This is the backbone of a 236 g camera quadcopter, 20 a year, and it must take 1.5 N of upward thrust at each motor as well as crashes. Measured from the centre of its underside (nose toward -y, z up), motors hang at (±35, ±35), each with four M2 threads 2 mm deep on a 9 mm circle and a shaft end standing up 1 mm. From below come a guard's 2.4 mm pegs, 1.6 mm long, at (±8.6, ±17.8), and four 5.8 mm sleeves with 90° noses on the axes at radius 18, which hold the flight controller board, with holes 25.5 mm apart, over the guard. M2 x 20 screws pass down through those sleeves to nuts whose far face is 16.1 mm below. On top sits a canopy with a 3.4 mm hole at (8.5, -14), a slot at (-8.5, 14), M2 inserts at (±10.2, ±22.8) and a 13 x 7 mm wire opening at y = 7. A satellite tray with a 2.4 mm hole clips on at (-35, 8.6). Separate prints scatter by 0.3 mm.

Straight arms are the shortest path from motors to centre. I print the piece solid and flat in ASA, so the layers run along them. At 10 x 5.6 mm, thrust gives 1.5 N x 30 mm / 52 mm³ = 0.9 MPa. The thickness comes from the motor screws: 2.5 mm counterbores leave 3.1 mm, so an M2 x 5 screw fills 1.9 mm of thread.

Two braces join the pads fore and aft, and the right one carries a 2 mm peg for the tray. The stack screws seat on lugs 2.8 mm thick, so they reach 17.2 mm below the underside, past the nuts. Countersinks under the lugs centre the sleeves.

One guard socket is round at 2.8 mm and its diagonal partner is a slot. The other two are 3.4 mm, so scatter doesn't jam the fit. The 6.4 mm deck stands 0.8 mm above the arms, so the canopy rests on the deck alone, located by two 3 mm pegs.

The model, in FreeCAD:

```python
"""Frame. X frame with four motor pads, two braces and the lugs of the board stack; origin under its centre."""

import math
import FreeCAD as App
import Part
from FreeCAD import Vector

M2_CLEAR = 2.4
M2_CBORE = 4.4
M2_COARSE = 2.6  # ISO 273 coarse, where pegs locate two prints and the screws only clamp them
HEAD_H = 2
LEAD_IN = 0.3
FIT = 0.2  # play between printed faces
PEG_FLOAT = 0.3  # further play each way at the far pegs, for the scatter between two prints
BOARD_HOLES = 25.5  # whoop pattern, turned 45 degrees
STACK_R = BOARD_HOLES / math.sqrt(2)
SLEEVE_D = 5.8
SLEEVE_SEAT = 0.4
SLEEVE_NOSE = 0.8
MOTOR_XY = 35
MOTOR_R = MOTOR_XY * math.sqrt(2)
PAD_D, PAD_T, PAD_CBORE_DEPTH, PAD_BORE, PAD_SLOT = 17, 5.6, 2.5, 3.6, 1.8
MOTOR_PCD = 9
ARM_W, ARM_CHAMFER, ARM_BLEND = 10, 0.7, 3
BRACE_W, BRACE_T, BRACE_CHAMFER = 5.2, 3.6, 1
LUG_T, LUG_R, LUG_BLEND = 2.8, 4.2, 3
DECK_W, DECK_L, DECK_T = 27, 52, 6.4
CANOPY_SCREWS = (20.4, 45.6)  # these screws come out downward, through the guard's propeller rings
PEG_D, PEG_H, PEGS = 3, 1.6, [(8.5, -14), (-8.5, 14)]  # they locate the canopy, in a hole and a slot
WIRE_HOLE, WIRE_HOLE_Y = (13, 7, 1.5), 7  # passes the plugs one by one
POST_PEGS, POST_PEG_D = (17.2, 35.6), 2.4  # they locate the frame, and keep a knock off the screws
BOSS_D = 6.4
GPS_Y = 8.6
GPS_PEG_D, GPS_PEG_H = 2, 0.8  # keeps the stiff mount from sliding along its brace
ORIGIN, Z = Vector(0, 0, 0), Vector(0, 0, 1)


def peg_seats(near, far, peg_d, depth):
    """A round seat for the near peg, and for the far one a slot that points at it."""
    r = peg_d / 2 + FIT
    a, b = Vector(-PEG_FLOAT, -r, 0), Vector(PEG_FLOAT, -r, 0)
    c, d = Vector(PEG_FLOAT, r, 0), Vector(-PEG_FLOAT, r, 0)
    outline = Part.Wire([
        Part.LineSegment(a, b).toShape(),
        Part.Arc(b, Vector(PEG_FLOAT + r, 0, 0), c).toShape(),
        Part.LineSegment(c, d).toShape(),
        Part.Arc(d, Vector(-PEG_FLOAT - r, 0, 0), a).toShape(),
    ])
    slot = Part.Face(outline).extrude(Vector(0, 0, depth))
    slot.rotate(ORIGIN, Z, math.degrees(math.atan2(far[1] - near[1], far[0] - near[0])))
    slot.translate(Vector(far[0], far[1], 0))
    return [Part.makeCylinder(r, depth, Vector(near[0], near[1], 0)), slot]


def chamfered_bar(width, height, edge):
    """Corners of a bar's section that stands on y = 0 and has its upper edges chamfered."""
    half = [(width / 2, 0), (width / 2, height - edge), (width / 2 - edge, height)]
    return half + [(-x, y) for x, y in half[::-1]]


def centred_box(width, length, height):
    """A box that stands on z = 0, centred on the z axis."""
    return Part.makeBox(width, length, height, Vector(-width / 2, -length / 2, 0))


def rounded_box(width, length, height, radius):
    """A centred box with its upright edges rounded."""
    box = centred_box(width, length, height)
    return box.makeFillet(radius, [e for e in box.Edges if abs(e.CenterOfMass.z - height / 2) < 0.01])


def ring(radius):
    """Four points on a circle, on the x and y axes."""
    return [(radius, 0), (0, radius), (-radius, 0), (0, -radius)]


pads = [(x, y) for x in (-MOTOR_XY, MOTOR_XY) for y in (-MOTOR_XY, MOTOR_XY)]

# outline of one arm along x, with its pad and the blends between them
pad_centre = Vector(MOTOR_R, 0, 0)
blend_y = ARM_W / 2 + ARM_BLEND
blend_x = MOTOR_R - math.sqrt((PAD_D / 2 + ARM_BLEND) ** 2 - blend_y ** 2)
blend_centre = Vector(blend_x, blend_y, 0)
to_arm = Vector(0, -1, 0)
to_pad = (pad_centre - blend_centre).normalize()
root = Vector(ARM_W / 2, ARM_W / 2, 0)
blend_start = blend_centre + to_arm * ARM_BLEND
blend_mid = blend_centre + (to_arm + to_pad).normalize() * ARM_BLEND
blend_end = blend_centre + to_pad * ARM_BLEND
root_2, start_2, mid_2, end_2 = [Vector(p.x, -p.y, 0) for p in (root, blend_start, blend_mid, blend_end)]
arm = [
    Part.LineSegment(root_2, start_2).toShape(),
    Part.Arc(start_2, mid_2, end_2).toShape(),
    Part.Arc(end_2, Vector(MOTOR_R + PAD_D / 2, 0, 0), blend_end).toShape(),
    Part.Arc(blend_end, blend_mid, blend_start).toShape(),
    Part.LineSegment(blend_start, root).toShape(),
]
cross = Part.Wire([e.rotated(ORIGIN, Z, turn) for turn in (45, 135, 225, 315) for e in arm])
frame = Part.Face(cross).extrude(Vector(0, 0, PAD_T))
frame = frame.makeChamfer(ARM_CHAMFER, [e for e in frame.Edges if e.CenterOfMass.z > PAD_T - 0.01])

braces = []
for side in (-MOTOR_XY, MOTOR_XY):
    section = [Vector(side + x, -MOTOR_XY, z) for x, z in chamfered_bar(BRACE_W, BRACE_T, BRACE_CHAMFER)]
    braces.append(Part.Face(Part.makePolygon(section + section[:1])).extrude(Vector(0, 2 * MOTOR_XY, 0)))

lug_w = BOARD_HOLES + 2 * LUG_R
lugs = rounded_box(lug_w, lug_w, LUG_T, LUG_R)
lugs = lugs.multiFuse([centred_box(MOTOR_R, ARM_W, LUG_T), centred_box(ARM_W, MOTOR_R, LUG_T)]).removeSplitter()
lugs = lugs.makeFillet(LUG_BLEND, [
    e for e in lugs.Edges
    if abs(e.CenterOfMass.z - LUG_T / 2) < 0.01
    and abs(math.hypot(e.CenterOfMass.x, e.CenterOfMass.y) - math.hypot(lug_w, ARM_W) / 2) < 0.01
])
lugs.rotate(ORIGIN, Z, 45)

deck = rounded_box(DECK_W, DECK_L, DECK_T, BOSS_D / 2)

pegs = []
for x, y in PEGS:
    peg = Part.makeCylinder(PEG_D / 2, PEG_H, Vector(x, y, DECK_T))
    pegs.append(peg.makeChamfer(LEAD_IN, [e for e in peg.Edges if e.CenterOfMass.z > DECK_T + PEG_H - 0.01]))
pegs.append(Part.makeCylinder(GPS_PEG_D / 2, GPS_PEG_H, Vector(-MOTOR_XY, GPS_Y, BRACE_T)))

for group in (braces, [lugs], [deck], pegs):
    frame = frame.multiFuse(group).removeSplitter()

# motor screws: M2 on a 9 mm circle, round a hole that clears the shaft's end
for x, y in pads:
    floor = Vector(x, y, PAD_T - PAD_CBORE_DEPTH)
    cuts = [
        centred_box(MOTOR_PCD, PAD_SLOT, PAD_CBORE_DEPTH).translated(floor),
        centred_box(PAD_SLOT, MOTOR_PCD, PAD_CBORE_DEPTH).translated(floor),
        Part.makeCylinder(PAD_BORE / 2, PAD_T, Vector(x, y, 0)),
    ]
    for dx, dy in ring(MOTOR_PCD / 2):
        cuts.append(Part.makeCylinder(M2_CBORE / 2, PAD_CBORE_DEPTH, floor + Vector(dx, dy, 0)))
        cuts.append(Part.makeCylinder(M2_CLEAR / 2, PAD_T, Vector(x + dx, y + dy, 0)))
    tool = cuts[0].multiFuse(cuts[1:]).removeSplitter()
    frame = frame.cut(tool)
frame = frame.removeSplitter()

# sockets of the guard's pegs: those on one diagonal locate it, the wider two on the other back them up in a crash
peg_x, peg_y = POST_PEGS[0] / 2, POST_PEGS[1] / 2
socket_h = PEG_H + 2 * FIT
sockets = peg_seats((peg_x, -peg_y), (-peg_x, peg_y), POST_PEG_D, socket_h)
for x, y in ((peg_x, peg_y), (-peg_x, -peg_y)):
    sockets.append(Part.makeCylinder(POST_PEG_D / 2 + FIT + PEG_FLOAT, socket_h, Vector(x, y, 0)))
frame = frame.cut(sockets).removeSplitter()
frame = frame.makeChamfer(LEAD_IN, [
    e for e in frame.Edges
    if abs(e.CenterOfMass.z) < 0.01
    and math.hypot(abs(e.CenterOfMass.x) - peg_x, abs(e.CenterOfMass.y) - peg_y) < POST_PEG_D / 2 + 2 * PEG_FLOAT + FIT
])

cuts = []
mouth = SLEEVE_D / 2 - SLEEVE_NOSE + SLEEVE_SEAT + FIT / 2  # the nose bears on the edges of the layers
for x, y in ring(STACK_R):
    # seats of the sleeves under the lugs
    cuts.append(Part.makeCone(mouth, M2_COARSE / 2, mouth - M2_COARSE / 2, Vector(x, y, 0)))
    # stack screws from above, canopy screws from below
    cuts.append(Part.makeCylinder(M2_COARSE / 2, DECK_T, Vector(x, y, 0)))
    cuts.append(Part.makeCylinder(M2_CBORE / 2, DECK_T - LUG_T, Vector(x, y, LUG_T)))
for x in (-CANOPY_SCREWS[0] / 2, CANOPY_SCREWS[0] / 2):
    for y in (-CANOPY_SCREWS[1] / 2, CANOPY_SCREWS[1] / 2):
        cuts.append(Part.makeCylinder(M2_COARSE / 2, DECK_T, Vector(x, y, 0)))
        cuts.append(Part.makeCylinder(M2_CBORE / 2, HEAD_H, Vector(x, y, 0)))
wire_w, wire_l, wire_r = WIRE_HOLE
cuts.append(rounded_box(wire_w, wire_l, DECK_T, wire_r).translated(Vector(0, WIRE_HOLE_Y, 0)))
frame = frame.cut(cuts).removeSplitter()

result = frame
Part.show(result)
```
